A 1.9 t robot carriage is driven along a floor rack, and this gear turns the gearbox's torque into push. The rack has straight teeth of module 4, 20°, 37.7 mm high.

The gearbox shaft stands upright. Its seat is 40.02 mm in diameter and 36 mm long, up to a 55 mm shoulder level with the rack's top. A key 12 mm wide stands 3 mm proud of it. The shaft turns at up to 300 rpm and gives 527 N m at peak, in both directions.

The carriage must reach 1.89 m/s and needs at least 6 kN of push. The gearbox's mounting is drilled to suit your centre distance. Nothing can be fitted below the shaft's end. The mesh runs open, with felt lubrication and some chips. Quantity: 400 a year.

Speed sets the smallest gear: 1,890 × 60 / 300 = 378 mm a turn, or 30.1 teeth of 12.57 mm. I take 32 teeth, on a pitch circle of 128 mm. The push is then 527 / 0.064 = 8.2 kN, above the 6 kN asked.

The face is 36 mm, the full length of the seat. Tooth bending is about 8,200 / (36 × 4 × 0.36) = 160 MPa. That is easy for case-hardened 16MnCr5, whose hard flanks also suit an open mesh. The teeth are hobbed, then hardened and ground.

A screw under the shaft's end is ruled out, and reversing torque would work a loose bore against its key. The bore is therefore 39.976 mm and shrunk on. At a friction of 0.12 the shrink fit alone carries about 1 kN m, and the key is a second safeguard. With no hub, the gear is a plain ring that can be cut in a stack.

CAD program (CadQuery, mm):

```python
"""Track pinion."""

import math
import cadquery as cq

SHRINK = 0.0006
RACK_MODULE = 4
PINION_TEETH = 32


def flank(module, teeth, backlash):
    """One side of an involute tooth, root to tip: radius, and angle from the tooth's middle."""
    pitch = module * teeth / 2
    base, root, tip = pitch * math.cos(math.radians(20)), pitch - 1.25 * module, pitch + module
    roll = lambda r: math.tan(a := math.acos(min(base / r, 1))) - a
    radii = [root] * (root < base - 0.1) + [max(root, base) + (tip - max(root, base)) * k / 3 for k in range(4)]
    return [(r, (math.pi * module / 2 - backlash) / (2 * pitch) + roll(pitch) - roll(r)) for r in radii]


def tooth_rim(module, teeth):
    """Involute teeth, one of them on +x."""
    side, step = flank(module, teeth, BACKLASH * module), 2 * math.pi / teeth
    tooth = [(r, -a) for r, a in side] + side[::-1]
    return [(r * math.cos(a + k * step), r * math.sin(a + k * step)) for k in range(teeth) for r, a in tooth]


GEAR_EDGE = 0.3
BACKLASH = 0.05  # of the module
KEYS = {40: (12, 3)}  # shaft: width, height over it

width, shaft = 36, 40
bore = round(shaft * (1 - SHRINK), 3)
key_width, key_height = KEYS[shaft]

keyway = cq.Workplane("XY").box(shaft / 2 + key_height + 0.3, key_width, width, centered=(False, True, False))

result = (
    cq.Workplane("XY")
    .polyline(tooth_rim(RACK_MODULE, PINION_TEETH)).close()
    .circle(bore / 2)
    .extrude(width)
    .edges("%CIRCLE").chamfer(GEAR_EDGE)
    .cut(keyway)
)
```
